- A fixed table over an electric drive. It holds the indenter over which a culture well is pulled down, and the guides of the moving stage.
- Datum: indenter axis, upper face; x right, y rear.
- Indenter: foot 36 mm across, spigot 20 × 4 mm, three M3 screws on a 27 mm circle.
- Two guide flanges at (0, ±61.5): 38.1 mm across, 16 mm bodies passing down through the table, four M3 screws each on a 27 mm circle.
- Two 8 mm drive posts pass at (±46, 0), each inside a coil spring 12 mm across outside. The springs also earth the stage, through the table and its screws into the walls.
- Two leads with plugs of 8.2 × 2.5 mm section pass at (±50, 95).
- Walls below: centred at x ±85.5, M3 threads at y −74.5, 14.4 and 103.3, 3 mm dowels at y −55.6 and 84.4.
- Columns on either side leave 177.8 mm.
- Loads: 10 N down on the indenter; 45 N up at the guides if the drive hits its stop.
- A torn well spills up to 7 ml, which must not reach the drive.
- Yearly need: 20.

The indenter must stand true to both guides, so their seats are cut in one set-up from above. I mill the table from 9.5 mm 6061 plate, 177.4 mm wide to pass between the columns, and anodise it black.

The spill shapes the middle. Round the indenter's foot runs a gutter 72 mm across and 4.5 mm deep. It holds π/4 × (72² − 36²) × 4.5 = 13.7 ml, almost twice a full well. Nothing inside it goes through: the spigot's seat is blind, and so are the three M3 threads. The gutter's edge stops 3 mm short of the spring seats.

The posts get 9.5 mm holes, with 13 mm seats 4 mm deep for the springs. Those seats stay bare, so the springs make contact. The upper face also stays bare under the heads of the six wall screws, which carry the earth on into the walls; anodising there would insulate the table and the stage. Two 10 mm holes pass the plugs.

Stiffness is no problem. Even if the plate were as weak all over as across its gutter and guide holes, 45 N would bend it by about 0.01 mm.

CAD program (build123d, mm):

```python
"""Table. Its underside lies on z = 0; y counts from the columns' middle, 11 in front of the indenter's axis."""

import math
from build123d import *

PITCH = {2: 0.4, 2.5: 0.45, 3: 0.5, 4: 0.7, 5: 0.8, 6: 1, 8: 1.25}
CORE = {2: 1.6, 2.5: 2.05, 3: 2.5, 4: 3.3, 5: 4.2, 6: 5, 8: 6.8}
CLEAR = {2: 2.4, 2.5: 2.9, 3: 3.4, 4: 4.5, 5: 5.5, 6: 6.6, 8: 9}
LEAD_IN = 0.4  # chamfer at seats and shaft ends
DOWEL_IN = 4.5
DOWEL_SLIP = 3.05
QUARTER = 6.35
THREE_EIGHTHS = 9.5
AXIS_Y = 11  # lens, well, indenter and voice coil share this upright axis, behind the columns' middle
BASE_REAR = 127
TABLE_W = 177.4
TABLE_FRONT = -76.2
TABLE_L = BASE_REAR - TABLE_FRONT
TABLE_Y = (BASE_REAR + TABLE_FRONT) / 2
WALL_X = (TABLE_W - QUARTER) / 2
WALL_SCREWS = (-88.9, 0, 88.9)
WALL_DOWELS = (-70, 70)
GROMMET_AT = (50, 95)
GROMMET_D = 10
GUTTER_D, GUTTER_DEEP = 72, 4.5  # round the indenter: it holds 13.7 ml, and a full well 7
POST_X = 46
POST_HOLE = 9.5
SEAT_D = 13
TABLE_SEAT = 4
GUIDE_Y = 61.5
FLANGE_PCD = 27
FLANGE_BODY = 16
INDENTER_FLANGE = 36
INDENTER_SPIGOT = (20, 4)
UP = (Align.CENTER, Align.CENTER, Align.MIN)
DOWN = (Align.CENTER, Align.CENTER, Align.MAX)
SIDES = (-1, 1)


def facing(origin, way, x_dir=None):
    """A place on a face whose outside lies toward `way`; holes and screws go in against it."""
    return Location(Plane(origin, x_dir=x_dir, z_dir=way))


def top(points, z):
    return [Location((x, y, z)) for x, y in points]


def under(points, z=0):
    return [facing((x, y, z), (0, 0, -1)) for x, y in points]


def circle_of(diameter, count, start=0, centre=(0, 0)):
    turns = [math.radians(start + 360 * k / count) for k in range(count)]
    return [(centre[0] + diameter / 2 * math.cos(t), centre[1] + diameter / 2 * math.sin(t)) for t in turns]


def bore(d, depth):
    Cylinder(d / 2, depth, align=DOWN, mode=Mode.SUBTRACT)


def sink(d, wide):
    Cone(d / 2, wide / 2, (wide - d) / 2, align=DOWN, mode=Mode.SUBTRACT)


def seat(d, depth):
    bore(d, depth)
    sink(d, d + 2 * LEAD_IN)


def drill_point(d, depth):
    bore(d, depth)
    with Locations((0, 0, -depth)):
        Cone(0, d / 2, 0.3 * d, align=DOWN, mode=Mode.SUBTRACT)


def tapped(m, depth):
    """A blind thread, with its core hole three pitches deeper."""
    drill_point(CORE[m], depth + 3 * PITCH[m])
    bore(m, depth)


def reamer_pilot(d):
    """The stock drill that goes before a reamer."""
    return round(20 * (d - 0.2)) / 20


def reamed(d, depth):
    """A blind reamed hole, with its pilot a little deeper."""
    drill_point(reamer_pilot(d), depth + 0.6)
    seat(d, depth)


def both(points):
    return [(s * x, y) for s in SIDES for x, y in points]


TABLE_SCREWS = [(s * WALL_X, TABLE_Y + y) for s in SIDES for y in WALL_SCREWS]
TABLE_DOWELS = [(s * WALL_X, TABLE_Y + y) for s in SIDES for y in WALL_DOWELS]
GUIDES = [(0, s * GUIDE_Y) for s in SIDES]
POSTS = [(s * POST_X, 0) for s in SIDES]
FLANGE_SCREWS = [p for guide in GUIDES for p in circle_of(FLANGE_PCD, 4, 0, guide)]
INDENTER_SCREWS = circle_of(FLANGE_PCD, 3, 90)


def from_axis(points):
    return [(x, y + AXIS_Y) for x, y in points]


t = THREE_EIGHTHS
with BuildPart() as table:
    with Locations((0, TABLE_Y)):
        Box(TABLE_W, TABLE_L, t, align=UP)
    with Locations(top(TABLE_SCREWS, t)):
        bore(CLEAR[3], t)
    with Locations(under(TABLE_DOWELS)):
        reamed(DOWEL_SLIP, DOWEL_IN)
    with Locations(top(from_axis(GUIDES), t)):
        seat(FLANGE_BODY, t)
    with Locations(top(from_axis(FLANGE_SCREWS), t)):
        bore(3, t)
    with BuildSketch(Plane.XY.offset(t)):  # no hole inside the gutter goes through, so nothing drips on the voice coil
        with Locations((0, AXIS_Y)):
            Circle(GUTTER_D / 2)
            Circle(INDENTER_FLANGE / 2, mode=Mode.SUBTRACT)
    extrude(amount=-GUTTER_DEEP, mode=Mode.SUBTRACT)
    with Locations((0, AXIS_Y, t)):
        seat(INDENTER_SPIGOT[0], GUTTER_DEEP)
    with Locations(top(from_axis(INDENTER_SCREWS), t)):
        tapped(3, 5.5)
    with Locations(top(from_axis(POSTS), t)):
        bore(POST_HOLE, t)
        seat(SEAT_D, TABLE_SEAT)
    with Locations(top(from_axis(both([GROMMET_AT])), t)):
        seat(GROMMET_D, t)

result = table.part
```
